Design the shaft of a 1.1 kW, 3000 rpm servo motor. Positions are in mm from the mounting face, rearward positive.

- Pulley: 19 mm bore, from −40 to −5, key 6 x 6 x 30 centred at −23. Belt and pulley pull 420 N there.
- Front bearing: 20 x 47 x 14, from 7 to 21. It locates the shaft both ways. Its inner ring is 28.6 across.
- Rotor: two sintered cores, 22 bore, from 40.5 to 100.5, with a 4 mm balance ring of 22.1 bore at each end. They tolerate little hoop stress. Key 6 x 6 x 50, centred.
- Rear bearing: 17 x 40 x 12, from 124 to 136, pushed forward by a spring.
- A 13 mm hole in the housing up to 145.5.
- Encoder drum: 10 bore, from 147, key 3 x 3 x 8 centred at 153, in phase with the rotor.

Peak torque is 10.5 N m. 6000 a year.

Steps that fall away from a middle collar let everything slide on from its own end. C45 bar is turned between centre holes, and the seats are then ground on the same centres, so they run true to each other.

The 28 mm collar stops the front bearing at 21 mm and the front balance ring at 36.5 mm. It stays below the bearing's 28.6 mm inner ring, clear of the seal. A groove in front takes a circlip, which locates the bearing the other way.

The rotor's seat is 22.015 mm. That light press only centres the cores; the key carries the torque. All three keyways are milled on one line, which puts the encoder in phase.

The rear neck is 12 mm in the 13 mm hole, and its end is the drum's shoulder.

The pulley's keyway is the weakest section, with 15.5 mm left. Counted as a plain round of that size, it sees about 30 MPa from peak torque and belt together, against a yield above 300 MPa.

CAD program (build123d, mm):

```python
"""Shaft."""

import math
from build123d import *

STACK_FRONT = 37.5
STACK_REAR = 103.5
SHAFT_TIP = -40
FRONT_BEARING = (20, 47, 14, 28.6)
REAR_BEARING = (17, 40, 12, 24.4)
FRONT_BEARING_Z = 7
REAR_BEARING_Z = 124
SHAFT_GROOVE = (19, 1.3)  # DIN 471 for a shaft of 20
END_PLATE_T = 3
CORE_FRONT = STACK_FRONT + END_PLATE_T
CORE_REAR = STACK_REAR - END_PLATE_T
BALANCE_T = 4
SHAFT_D = 19
SHAFT_STEP = -5
COLLAR_D = 28
ROTOR_BORE = 22
ROTOR_PRESS = 0.015  # light, as the sintered cores bear little hoop stress; the key carries the torque
BEARING_PRESS = 0.01
SHOULDER_D = 21.5
NECK_D = 12
STUB_D = 10
SHAFT_END = 160
CENTRE_HOLE = (2, 4.25, 5)  # DIN 332 A: drill, mouth, depth
KEY_W = 6
KEY_PRESS = 0.02  # P9
SHAFT_KEY = (SHAFT_D, -23, 30, KEY_W, 3.5)  # the seat's diameter, and the key's middle, length, width and depth
ROTOR_KEY = (ROTOR_BORE, (CORE_FRONT + CORE_REAR) / 2, 50, KEY_W, 3.5)
DRUM_KEY = (STUB_D, 153, 8, 3, 1.8)  # in line with the rotor's key, so that the encoder is in phase with the magnets
DRUM_Z = 147


def tan(angle):
    return math.tan(math.radians(angle))


def half_section(points):
    """A closed profile of (radius, z), to be revolved about z."""
    with BuildSketch(Plane.XZ) as section:
        Polygon(*points, align=None)
    return section.sketch


def shaft_steps():
    """Diameter, start and end of each length of the shaft, and the chamfer that leads on to it."""
    collar, seat = FRONT_BEARING_Z + FRONT_BEARING[2], CORE_FRONT - BALANCE_T
    rear_seat_end = REAR_BEARING_Z + REAR_BEARING[2] + 1
    return [(SHAFT_D, SHAFT_TIP, SHAFT_STEP, 0.7), (FRONT_BEARING[0] + BEARING_PRESS, SHAFT_STEP, collar, 0.3), (COLLAR_D, collar, seat, 0.3),
            (ROTOR_BORE + ROTOR_PRESS, seat, CORE_REAR + BALANCE_T + 1, 0.2), (SHOULDER_D, CORE_REAR + BALANCE_T + 1, REAR_BEARING_Z, 0.3),
            (REAR_BEARING[0] + BEARING_PRESS, REAR_BEARING_Z, rear_seat_end, 0.7), (NECK_D, rear_seat_end, DRUM_Z, 0.3), (STUB_D - 0.02, DRUM_Z, SHAFT_END, 0.5)]


def shaft_profile():
    points = []
    for d, start, end, lead in shaft_steps():
        r, middle = d / 2, d == COLLAR_D
        points += [(r - lead, start), (r, start + lead)] if start < CORE_FRONT - BALANCE_T else [(r, start)]
        points += [(r, end - lead), (r - lead, end)] if middle or start >= CORE_FRONT - BALANCE_T else [(r, end)]
    return points


def key_plane(d, z, depth):
    return Plane((0, d / 2 - depth, z), x_dir=(0, 0, 1), z_dir=(0, 1, 0))


def make_ring(inner, outer, height):
    with BuildPart() as ring:
        revolve(half_section([(inner, 0), (outer, 0), (outer, height), (inner, height)]))
    return ring.part


drill, mouth, depth = CENTRE_HOLE
centre = [(mouth / 2, 0), (drill / 2, (mouth - drill) / 2 / tan(30)), (drill / 2, depth), (0, depth + drill / 2 / tan(59))]
groove = make_ring(SHAFT_GROOVE[0] / 2, COLLAR_D, SHAFT_GROOVE[1])
with BuildPart() as shaft:
    revolve(half_section([(r, SHAFT_TIP + z) for r, z in centre[::-1]] + shaft_profile() + [(r, SHAFT_END - z) for r, z in centre]))
    with Locations((0, 0, FRONT_BEARING_Z - SHAFT_GROOVE[1])):
        add(groove, mode=Mode.SUBTRACT)
    for d, middle, length, width, depth in (SHAFT_KEY, ROTOR_KEY, DRUM_KEY):
        with BuildSketch(key_plane(d, middle, depth)):
            SlotOverall(length, width - KEY_PRESS)
        extrude(amount=width, mode=Mode.SUBTRACT)

result = shaft.part
```
